A robot's cables cross from base to outer arm in a corrugated conduit, and at each end a rigid pipe leads a 32 mm bundle from the wall into it, so 400 pipes are needed a year. Measured outward from the wall's face, the conduit (42 mm over its crests) ends at 133 mm and must swivel there as the arm swings, held by a split clip 45 mm across and 1.6 mm thick that is centred at 141 mm. The wall is 6 mm thick at one end and 7 mm at the other, with a Ø40.5 hole and a 6 mm high M40 × 1.5 lock nut behind, and a rubber cable seal with a 35 mm body and a 38 mm flange plugs the pipe's inner mouth.

A round part with a thread, a shoulder and a stepped bore is lathe work. Aluminium tube saves most of the drilling, and a black coating finishes it.

The bore is 34 mm: 2 mm over the bundle, and 1 mm under the seal, so the seal is squeezed onto its cables. Outside, the pipe is 43 mm, which leaves a shoulder against the wall. The M40 × 1.5 end is 17 mm long, enough for the 7 mm wall and the 6 mm nut with 4 mm over.

At the outer end the wall swells to a 48 mm cuff, 26 mm long, because the conduit's socket is bored to 42.5 mm, 18 mm deep. In it a groove of Ø45.2 × 2 mm gives the clip play all round, so clip and conduit turn together. The groove leaves 1.4 mm of wall; without the swelling it would cut through the 43 mm pipe.

The part in CadQuery (millimetres):

```python
"""Conduit pipe."""

import cadquery as cq

CONDUIT_D = 42
PIPE_D, PIPE_L, CUFF_D, CUFF_L = 43, 151, 48, 26
PIPE_BORE, PIPE_THREAD, PIPE_THREAD_L, CUFF_DEPTH = 34, 40, 17, 18  # M40 x 1.5
CUFF_GROOVE_D = 45.2
CUFF_GROOVE_W = 2
CUFF_GROOVE_Z = 140

PIPE_PROFILE = [
    (PIPE_BORE / 2, -PIPE_THREAD_L + 0.5),
    (PIPE_BORE / 2 + 0.5, -PIPE_THREAD_L),
    (PIPE_THREAD / 2 - 1.2, -PIPE_THREAD_L),
    (PIPE_THREAD / 2, -PIPE_THREAD_L + 1.2),
    (PIPE_THREAD / 2, 0),
    (PIPE_D / 2, 0),
    (PIPE_D / 2, PIPE_L - CUFF_L),
    (CUFF_D / 2, PIPE_L - CUFF_L + 7),
    (CUFF_D / 2, PIPE_L - 7),
    (CUFF_D / 2 - 1.5, PIPE_L),
    (CONDUIT_D / 2 + 0.25, PIPE_L),
    (CONDUIT_D / 2 + 0.25, PIPE_L - CUFF_DEPTH),
    (PIPE_BORE / 2 + 0.5, PIPE_L - CUFF_DEPTH),
    (PIPE_BORE / 2, PIPE_L - CUFF_DEPTH - 0.5),
]

pipe = cq.Workplane("XZ").polyline(PIPE_PROFILE).close().revolve(360, (0, 0, 0), (0, 1, 0))
groove = cq.Workplane("XY").workplane(offset=CUFF_GROOVE_Z).circle(CUFF_GROOVE_D / 2).extrude(CUFF_GROOVE_W)

result = pipe.cut(groove)
```
